Outer cover of a ball launching machine, used outdoors; 3,000 a year. Datum: ground on the centre line; x right, y rearward, z up, in mm.

- Balls up to 68.6 leave a head tilting about y −108, z 183 from 5° to 60° and panning 15° each way about y −50.
- Frame tabs take M5 screws at z 67: one each side at y 6, two in front at x ±124.
- The feeder unit sits on top at z 408. Its 219 diameter well hangs through at y 35; its screws are at (±100, −36) and, into frame posts, (±56, 163).
- Transport wheels, 150 × 38, turn at x ±153, y 175, z 75.
- A 128 × 84 switch panel sits at y 185, centred on z 324.
- Handle bosses, 14 across, pass at x ±56, z 146 and 383.
- The top shares about 100 N of hopper and balls with the posts.
- Stay within 400 wide and 500 deep.

The cover must let a moving ball stream out and still carry part of the hopper. I mould it in ABS with a 3 mm wall. The body narrows toward the top, so it leaves an upright mould; slides form the front window and the rear openings.

The window is 190 wide and runs from z 119 to 360, with bowed edges and large corner radii. At 60° and full pan the largest ball clears the brow by about 10 mm. At low elevation and full pan it has about 9 mm at the side.

The arches leave 4 mm round the transport wheels. The top opening is about 224 across, which lets the feeder's well down with about 2.5 mm all round. Two bosses under the top take the front feeder screws, while the rear pair pass through to the posts. The panel opening is 130 × 86, a 1 mm gap on each edge. Sunk panels with bevelled borders shape the front and sides.

The model, in build123d:

```python
"""Body shell."""

import math
from functools import cache
from build123d import *

WALL = 3
SKIRT_Z = 50
BODY_TOP = 408
BODY_ROWS = (
    (SKIRT_Z, -278, 182, 198, 328, 1040, -62, 40),
    (130, -269, 179, 196.5, 333, 1120, -55, 41),
    (210, -249, 172, 195, 332, 1210, -38, 43),
    (290, -211, 160, 193.5, 326, 1330, -5, 45),
    (355, -159, 147, 192.3, 314, 1430, 30, 48),
    (BODY_TOP, -87, 132, 191.3, 297, 1500, 58, 52),
)
REAR_CORNER = 45  # the rear is flat between its corners
BODY_FRONT_DEPTH = (12, 11, 7, 1, -5, -10)
BODY_FRONT_BEVEL = (((0, 110), (0, 73)), ((48, 112), (62, 76)), ((80, 125), (100, 96)), ((96, 160), (114, 152)), ((107, 215), (121, 213)), ((116, 270), (128, 268)), ((125, 320), (135, 330)))
BODY_SIDE_DEPTH = (5, 7, 7, 6, 2, -6)
BODY_SIDE_BEVEL = (((124, 390), (152, 392)), ((118, 325), (150, 322)), ((105, 262), (150, 250)), ((72, 206), (128, 180)), ((0, 161), (30, 133)), ((-86, 122), (-70, 98)), ((-190, 78), (-180, 60)))
SIDE_SWEEP = ((-240, -0.6), (0, 1), (210, 0.9))  # y, and the share of a side panel's depth there
BODY_CRESCENT = (399, 391, 376)  # z at the top of the step, at its root, and where its floor runs out
WINDOW_LOW, WINDOW_HIGH, WINDOW_HALF, WINDOW_WIDEST = 119, 360, 95, 225
WINDOW_SILL_R, WINDOW_BROW_R, WINDOW_SIDE_R, WINDOW_CORNER = 700, 380, 560, 54
AXLE_Y, TYRE_D, TYRE_W, TRACK = 175, 150, 38, 306
AXLE_Z = TYRE_D / 2
ARCH_R, ARCH_X = TYRE_D / 2 + 4, TRACK / 2 - TYRE_W / 2 - 4
SKIRT_SCREW_Z, FRONT_SCREW_X, SIDE_SCREW_Y = 67, 124, 6
CLEAR = {3: 3.4, 4: 4.5, 5: 5.5, 6: 6.6, 8: 9}
POST_X = 56
POST_Y = 185
POST_TOP = BODY_TOP - WALL
PANEL = (128, 84)
PANEL_Z = 324
HANDLE_Z = (146, 383)
HANDLE_BOSS_D = 14
FEED_Y = 35
WELL_R = 107
TOP_OPENING_R = WELL_R + 5
DECK_FRONT_SCREW, DECK_REAR_SCREW = (100, -36), (POST_X, 163)
SHELL_BOSS_HIGH = 11


def pair(x, *rest):
    return [(x, *rest), (-x, *rest)]


def blend(heights, values, z):
    """The smooth curve through the values, at height z."""
    return sum(v * math.prod((z - b) / (a - b) for b in heights if b != a) for a, v in zip(heights, values))


def row_at(rows, z, inset=0.0):
    """The row at height z, of the skin or of a surface that lies inset under it."""
    heights, *columns = zip(*rows)
    row, above = ([blend(heights, c, h) for c in columns] for h in (z, z + 1))
    return inset_row(row, *(inset * math.hypot(1, b - a) for a, b in zip(row[:3], above)))


def inset_row(row, at_front, at_side=None, at_rear=None):
    front, half, rear, front_r, side_r, widest, corner = row
    at_side, at_rear = (at_front if v is None else v for v in (at_side, at_rear))
    return front + at_front, half - at_side, rear - at_rear, front_r - at_front, side_r - at_side, widest, corner - at_side


def front_y(row, x):
    return row[0] + row[3] - math.sqrt(row[3] ** 2 - x * x)


def side_x(row, y):
    return row[1] - row[4] + math.sqrt(row[4] ** 2 - (y - row[5]) ** 2)


def plan(row, z, inset=0.0):
    """The outline at height z: a bowed front, bowed sides, a flat rear and round corners."""
    x, rear = row[1], row[2]
    for _ in range(12):
        y = front_y(row, x)
        x = side_x(row, y)
    with BuildSketch() as outline:
        with BuildLine():
            ThreePointArc((-x, y), (0, row[0]), (x, y))
            for s in (1, -1):
                ThreePointArc((s * x, y), (s * row[1], row[5]), (s * side_x(row, rear), rear))
            Line((side_x(row, rear), rear), (-side_x(row, rear), rear))
        make_face()
        corners = outline.vertices().sort_by(Axis.Y)
        fillet(corners[:2], row[6])
        fillet(outline.vertices().sort_by(Axis.Y)[-2:], REAR_CORNER - inset)
    return Pos(0, 0, z) * outline.face()


def levels(z0, z1, count=11):
    return [z0 + (z1 - z0) * k / (count - 1) for k in range(count)]


@cache
def hull(rows, z0, z1, inset=0.0):
    return Solid.make_loft([plan(row_at(rows, z, inset), z, inset).outer_wire() for z in levels(z0, z1)])


def sunk_place(rows, depths, side, inset, u, z):
    """The place on the floor of a sunk panel: u is x on the front, and y on the right side."""
    row, depth = row_at(rows, z, inset), blend([r[0] for r in rows], depths, z)
    if side:
        return Vector(side_x(row, u) - depth * blend(*zip(*SIDE_SWEEP), u), u, z)
    return Vector(u, front_y(row, u) + depth, z)


def panel(rows, depths, bevel, side, inset):
    """What a sunk panel takes out of the hull: all that lies inside its bevel and outside its floor."""
    out = Vector(1, 0, 0) if side else Vector(0, -1, 0)
    flat = lambda p, level: p + out * (level - p.dot(out))
    floor = []
    for z in levels(rows[0][0] - 6, rows[-1][0] + 6):
        a, b, c = (sunk_place(rows, depths, side, inset, u, z) for u in ([y for y, _ in SIDE_SWEEP] if side else (-175, 0, 175)))
        floor.append(Wire([Edge.make_three_point_arc(a, b, c), *Wire.make_polygon([c, flat(c, -60), flat(a, -60), a], close=False).edges()]))
    if not side:
        bevel = [*(((-a, b), (-c, d)) for (a, b), (c, d) in bevel[:0:-1]), *bevel]
    deep, proud = [], []
    for inner, outer in bevel:
        root = sunk_place(rows, depths, side, 0, *inner)
        normal = (sunk_place(rows, depths, side, 0, inner[0] + 1, inner[1]) - root).cross(sunk_place(rows, depths, side, 0, inner[0], inner[1] + 1) - root).normalized()
        crest = sunk_place(rows, depths, side, 0, *outer)
        crest += out * max((sunk_place(rows, (0,) * len(rows), side, 0, *outer) - crest).dot(out), 3)
        slope = crest - root
        facing = (normal - slope.normalized() * normal.dot(slope.normalized())).normalized()
        shift = (normal + facing) * (-inset / (1 + normal.dot(facing)))
        deep.append(root - slope * 0.25 + shift)
        proud.append(crest + slope * 0.3 + shift)
    rings = [[flat(p, -40) for p in deep], deep, proud, [flat(p, 330) for p in proud]]
    wires = []
    for ring in rings:
        back = [ring[-1], ring[0]]
        if side:
            back.insert(1, ring[0] + Vector(0, ring[-1].Y - ring[0].Y - 5, 0))
        wires.append(Wire([Edge.make_spline(ring, parameters=list(range(len(ring)))), *Wire.make_polygon(back, close=False).edges()]))
    return Solid.make_loft(wires, ruled=True).cut(Solid.make_loft(floor))


def crescent(rows, heights, inset):
    """The crescent step in the front, just below the feeder unit."""
    top, root, end = heights
    row, way = row_at(rows, top), math.copysign(1, top - root)
    a, b = Vector(0, row[0], root), Vector(0, row_at(rows, end)[0], end)
    normal = (b - a).cross(Vector(way, 0, 0)).normalized()
    with BuildPart() as step:
        with BuildSketch(Plane(a - normal * inset, x_dir=(1, 0, 0), z_dir=normal)):
            Rectangle(300, 130)
        extrude(amount=40)
        with Locations(Plane((0, row[0] + row[3], top), z_dir=(0, 0, way))):
            Cone(row[3] - inset + 4, row[3] - inset - 4, 160, rotation=(0, 0, 90), mode=Mode.SUBTRACT)
    return step.part


def sculpted(rows, z0, z1, inset, front, side, step):
    with BuildPart() as form:
        add(hull(rows, z0, z1, inset))
        add(panel(rows, *front, False, inset), mode=Mode.SUBTRACT)
        right = panel(rows, *side, True, inset)
        add(right, mode=Mode.SUBTRACT)
        add(right.mirror(Plane.YZ), mode=Mode.SUBTRACT)
        add(crescent(rows, step, inset), mode=Mode.SUBTRACT)
    return form.part


@cache
def body_form(inset=0.0):
    """The body as one solid, or with an inset the room inside it."""
    return sculpted(BODY_ROWS, SKIRT_Z - inset, BODY_TOP - inset, inset, (BODY_FRONT_DEPTH, BODY_FRONT_BEVEL), (BODY_SIDE_DEPTH, BODY_SIDE_BEVEL), BODY_CRESCENT)


@cache
def window():
    """Four bows with round corners."""
    with BuildSketch(Plane.XZ.offset(360)) as near:
        with Locations((0, WINDOW_HIGH - WINDOW_BROW_R)):
            Circle(WINDOW_BROW_R)
        for x, z, r in ((0, WINDOW_LOW + WINDOW_SILL_R, WINDOW_SILL_R), *pair(WINDOW_SIDE_R - WINDOW_HALF, WINDOW_WIDEST, WINDOW_SIDE_R)):
            with Locations((x, z)):
                Circle(r, mode=Mode.INTERSECT)
        fillet(near.vertices(), WINDOW_CORNER)
    return extrude(near.sketch, amount=-250, mode=Mode.PRIVATE)


@cache
def arches():
    """The rear corners of the skirt are open for the transport wheels."""
    with BuildPart() as cutter:
        with BuildSketch(Plane.YZ.offset(ARCH_X - 4)):
            with BuildLine():
                arc = CenterArc((AXLE_Y, AXLE_Z), ARCH_R, 90, 86)
                Polyline(arc @ 1, (AXLE_Y - ARCH_R - 3, 30), (260, 30), (260, AXLE_Z + ARCH_R), arc @ 0)
            make_face()
        extrude(amount=74)
        split(bisect_by=Plane((ARCH_X, 0, AXLE_Z + ARCH_R), z_dir=(1, 0, -0.02)))  # draft
        mirror(about=Plane.YZ)
    return cutter.part


def facing(origin, way, x=None):
    """A place whose z points that way."""
    return Plane(origin, x_dir=x, z_dir=way).location


def peg(x, y, z0, z1, d, draft=1.0):
    """A round boss or core pin, d across at z0, that narrows toward z1."""
    return Solid.make_cone(d / 2, d / 2 - abs(z1 - z0) * math.tan(math.radians(draft)), abs(z1 - z0), Plane((x, y, z0), z_dir=(0, 0, z1 - z0)))


@cache
def skirt_spots():
    """Where the four skirt screws meet the outside of the body, and the way it faces there: right side, right front, left front, left side."""
    rays = [((0, SIDE_SCREW_Y), (1, 0, 0)), ((FRONT_SCREW_X, 0), (0, -1, 0)), ((-FRONT_SCREW_X, 0), (0, -1, 0)), ((0, SIDE_SCREW_Y), (-1, 0, 0))]
    skin = hull(BODY_ROWS, SKIRT_Z, BODY_TOP, 0.0)
    return [max(skin.find_intersection_points(Axis((*start, SKIRT_SCREW_Z), way)), key=lambda hit: hit[0].dot(Vector(way))) for start, way in rays]


@cache
def shell_bosses():
    """Two bosses under the body's top for the front screws of the feeder unit."""
    return [peg(x, y, POST_TOP + 1, POST_TOP - SHELL_BOSS_HIGH, 8.6) for x, y in pair(*DECK_FRONT_SCREW)]


@cache
def top_holes():
    """The opening for the feeder's well, and the holes for the feeder's screws."""
    return [peg(0, FEED_Y, POST_TOP - 1, BODY_TOP + 1, 2 * TOP_OPENING_R, 2), *(peg(x, y, BODY_TOP + 1, POST_TOP - SHELL_BOSS_HIGH - 1, 3.5, 0.5) for x, y in pair(*DECK_FRONT_SCREW)), *(peg(x, y, BODY_TOP + 1, POST_TOP - 1, 5.2) for x, y in pair(*DECK_REAR_SCREW))]


@cache
def rear_openings():
    """For the switch panel and for the bosses of the pull handle."""
    with BuildPart() as cutter:
        with BuildSketch(Plane.XZ.offset(-POST_Y)):
            with Locations((0, PANEL_Z)):
                RectangleRounded(PANEL[0] + 2, PANEL[1] + 2, 6)
            with Locations(*(p for z in HANDLE_Z for p in pair(POST_X, z))):
                Circle(HANDLE_BOSS_D / 2 + 0.5)
        extrude(amount=-100)
    return cutter.part


with BuildPart() as shell:
    add(body_form())
    add(body_form(WALL), mode=Mode.SUBTRACT)
    add(shell_bosses())
    add([window(), arches(), rear_openings(), *top_holes()], mode=Mode.SUBTRACT)
    with Locations(*(facing(p, n) for p, n in skirt_spots())):
        Cylinder(CLEAR[5] / 2, 4 * WALL, mode=Mode.SUBTRACT)

result = shell.part
```
